- Guides the end of a toothed belt that doubles a telescopic arm's stroke; it idles and drives nothing.
- Datum: the face of the plate that holds its fixed 12 mm pin.
- Bearings: two 6001 (12 x 28 x 8 mm) side by side on the pin, from 6 to 22 mm.
- Belt: HTD 8M with steel cords, 15 mm wide, centred at 13.5 mm. Its strands are clamped so that their toothed sides run 49.6 mm apart.
- A separate retaining ring, bore 24 mm and outside 54 mm, goes on the outer face at 22 mm with four M3 on a 25 mm square.
- Nothing that turns may come nearer to the plate than 2 mm.
- Load: 1.0 kN from both strands together, at about 510 rev/min, reversing every few seconds.
- Yearly need: 600, four per robot.

Strands 49.6 mm apart call for 20 teeth of 8 mm pitch. The body is turned from 6061-T6 and the grooves are milled. Hard anodising, 25 µm, gives the soft metal a face that stands up to the belt. The bearing seat is masked for it: the film would narrow the bore from 27.98 to about 27.955 mm, and more than double the bearings' press of 0.02 mm.

It is 19 mm wide and starts 3 mm off the plate. On that side a 54 mm rim, 2 mm thick, is turned on in one piece. The other side stays open, so the belt can be slipped on before the retaining ring closes it. Between them the belt has 17 mm, 1 mm spare on each side.

The 28 mm bearing seat is 16 mm deep and ends at a shoulder with a 24 mm bore. Both bearings go in from the open side, and the ring that guides the belt also shuts them in. They carry about 560 and 440 N.

From groove bottom to bearing seat 7.4 mm of metal remains. The M3 threads lie in it, midway between grooves.

CAD program (CadQuery, mm):

```python
"""Pulley. z = 0 is the rim's face, 3 mm off the plate that holds the pin; z points away from the plate."""

import cadquery as cq

PITCH = {3: 0.5}
PULLEY_TEETH = 20
PULLEY_D = 49.6
PULLEY_WIDTH = 19
PULLEY_FLANGE = (54, 2)
BEARING, PULLEY_BORE, PULLEY_PRESS = (12, 28, 8), 24, 0.02  # 6001-2RS


def tap(body, side, m, depth):
    """A blind thread has three pitches of core hole under it."""
    for d, deep in ((m, depth), (m - PITCH[m], depth + 3 * PITCH[m])):
        body = body.faces(">Z").workplane(origin=(0, 0, 0)).rarray(side, side, 2, 2).hole(d, deep)
    return body


(rim, thick), radius, seat, shoulder = PULLEY_FLANGE, PULLEY_D / 2, (BEARING[1] - PULLEY_PRESS) / 2, PULLEY_WIDTH - 2 * BEARING[2]
part = (
    cq.Workplane("XZ")
    .polyline([(PULLEY_BORE / 2, 0), (rim / 2, 0), (rim / 2, thick), (radius, thick), (radius, PULLEY_WIDTH), (seat + 0.5, PULLEY_WIDTH), (seat, PULLEY_WIDTH - 0.5), (seat, shoulder), (PULLEY_BORE / 2, shoulder)])
    .close()
    .revolve(360, (0, 0, 0), (0, 1, 0))
)
grooves = (
    cq.Workplane("XY", origin=(0, 0, thick))
    .polarArray(radius + 1.6, 0, 360, PULLEY_TEETH)
    .slot2D(10, 5.4)  # HTD 8M groove, 3.4 deep
    .extrude(PULLEY_WIDTH)
)
part = tap(part.cut(grooves), 25, 3, 8)

result = part
```
